Top bearing support of a lift's lead screw, which is held axially at its lower end. Datum: screw axis; y back, z up from the face that a shield's tabs touch from below, in mm.

- Screw journal 5 in diameter, z 4 to 10; 625 bearing, 16 x 5. A retainer above it has M3 screws at x ±13.
- Upright's face at y 29.5, with M4 clearance holes at x ±15, z 5.
- Shield: M3 nuts under its tabs at x ±19.2, y -14.
- Rubber buffer below at (0, 14), struck with 60 N.
- A slotted sensor, 24 x 12 x 5, hangs below: M3 at x -34.75, y 8.3 and 26.3. Its flag, 4.4 wide, rises at (-28.5, 18) to z 0, and further as the buffer yields.
- Room inside a skin: x ±46, from y -23.
- 400 a year.

The screw is already fixed below, so this block must follow it, not force it. It has no dowels: the M4 holes in the upright leave 0.25 mm of play, and the block is tightened after it has settled on the screw. That play serves sideways only: from front to back the rear face places the seat, so the 29.5 mm between them must be held to ±0.05 mm, here and at the screw's lower support. The bearing drops into a 16 mm seat from above, against a shoulder with a 13.5 mm bore that clears the screw.

A thickness of 10 mm holds the 5 mm bearing on 5 mm of shoulder, and leaves 3 mm above and below the M4 threads in the rear face. The buffer's 60 N, 15.5 mm from the upright, puts under 100 N on each of these screws.

The block is 48 mm wide, with a wing to x = -41 for the sensor, because screw and buffer fill the middle. A 7 mm hole lets the flag pass when the buffer is squeezed. It is milled from 6061, so that seat and rear face are square.

CAD program (CadQuery, mm):

```python
"""Upper block."""

import cadquery as cq

PITCH = {2: 0.4, 2.5: 0.45, 3: 0.5, 4: 0.7, 5: 0.8}
CLEARANCE = {2: 2.4, 2.5: 2.9, 3: 3.4, 4: 4.5, 5: 5.5}
EDGE = 0.5  # chamfer of milled edges
FLAG_T = 0.91
TOWER_Y = 191
BEAM_Y = 211
BEAM_D = 34.5
RAIL_SEAT = 1
SENSOR_W = 24
SENSOR_PITCH = 18
SENSOR_EAR = 5.5
FLAG_BLADE = 11
SCREW_Y = 216
SPINE_Y = BEAM_Y + BEAM_D
Z_BLOCK = dict(w=27, top=13, bottom=3, length=45.4, across=20, along=20, thread=3.5)  # MGN12H
BEARING_D, BEARING_W, BEARING_SHOULDER = 16, 5, 13.5  # 625
BLOCK_W, BLOCK_FRONT, BLOCK_BACK = 48, -19, SPINE_Y - SCREW_Y
UPPER_T = 10
YOKE_BACK = BLOCK_BACK + RAIL_SEAT - Z_BLOCK["top"]
UPPER_WING, Z_FLAG_X = -41, -17.5
STRIP_END_W = 44.4
STRIP_TAB_W = 8
STRIP_TAB_L = 16
STRIP_EAR = 10  # each tab widens to a square round its clinch nut

# Hole centres: x and y in the block, but x and height from mid-thickness for UPPER_SCREWS
SENSOR_X = Z_FLAG_X - FLAG_BLADE - 9 + SENSOR_EAR / 2
SENSOR_Y = BLOCK_BACK - SENSOR_W / 2 - 0.2
SENSOR_SCREWS = [(SENSOR_X, SENSOR_Y + s * SENSOR_PITCH / 2) for s in (-1, 1)]
UPPER_SCREWS = [(s * 15, 0) for s in (-1, 1)]
RETAINER_SCREWS = [(s * 13, 0) for s in (-1, 1)]
STRIP_NUT = (STRIP_END_W / 2 - STRIP_TAB_W + STRIP_EAR / 2, STRIP_TAB_L - STRIP_EAR / 2)
UPPER_STRIP_SCREWS = [(s * STRIP_NUT[0], TOWER_Y + STRIP_NUT[1] - SCREW_Y) for s in (-1, 1)]
FLAG_WINDOW = [(Z_FLAG_X - FLAG_BLADE, YOKE_BACK + FLAG_T / 2)]

block = (
    cq.Workplane("XY")
    .polyline([
        (-BLOCK_W / 2, BLOCK_FRONT),
        (BLOCK_W / 2, BLOCK_FRONT),
        (BLOCK_W / 2, BLOCK_BACK),
        (UPPER_WING, BLOCK_BACK),
        (UPPER_WING, 2),
        (-BLOCK_W / 2, 2),
    ])
    .close()
    .extrude(UPPER_T)
)
block = block.edges("|Z").edges("<Y").fillet(2)
block = block.edges(cq.selectors.NearestToPointSelector((UPPER_WING, 2, UPPER_T / 2))).fillet(2)
block = block.edges(cq.selectors.NearestToPointSelector((-BLOCK_W / 2, 2, UPPER_T / 2))).fillet(6)

# Bearing seat
r, seat = BEARING_D / 2, UPPER_T - BEARING_W
bearing = (
    cq.Workplane("XZ")
    .polyline([
        (0, 0),
        (BEARING_SHOULDER / 2, 0),
        (BEARING_SHOULDER / 2, seat),
        (r, seat),
        (r, UPPER_T - EDGE),
        (r + EDGE, UPPER_T),
        (0, UPPER_T),
    ])
    .close()
    .revolve(360, (0, 0, 0), (0, 1, 0))
)
block = block.cut(bearing)

# Through holes
block = (
    block.faces(">Z").workplane(origin=(0, 0, UPPER_T))
    .pushPoints(UPPER_STRIP_SCREWS).hole(CLEARANCE[3])
    .pushPoints(FLAG_WINDOW).hole(7)
    .pushPoints(RETAINER_SCREWS + SENSOR_SCREWS).hole(3)
)

# Tapped holes in the back, each with its tap drill running deeper
back = cq.Workplane("XZ", origin=(0, BLOCK_BACK, UPPER_T / 2)).pushPoints(UPPER_SCREWS)
for d, depth in [(4, 10), (4 - PITCH[4], 10 + 3 * PITCH[4])]:
    block = block.cut(back.circle(d / 2).extrude(depth, combine=False))

result = block
```
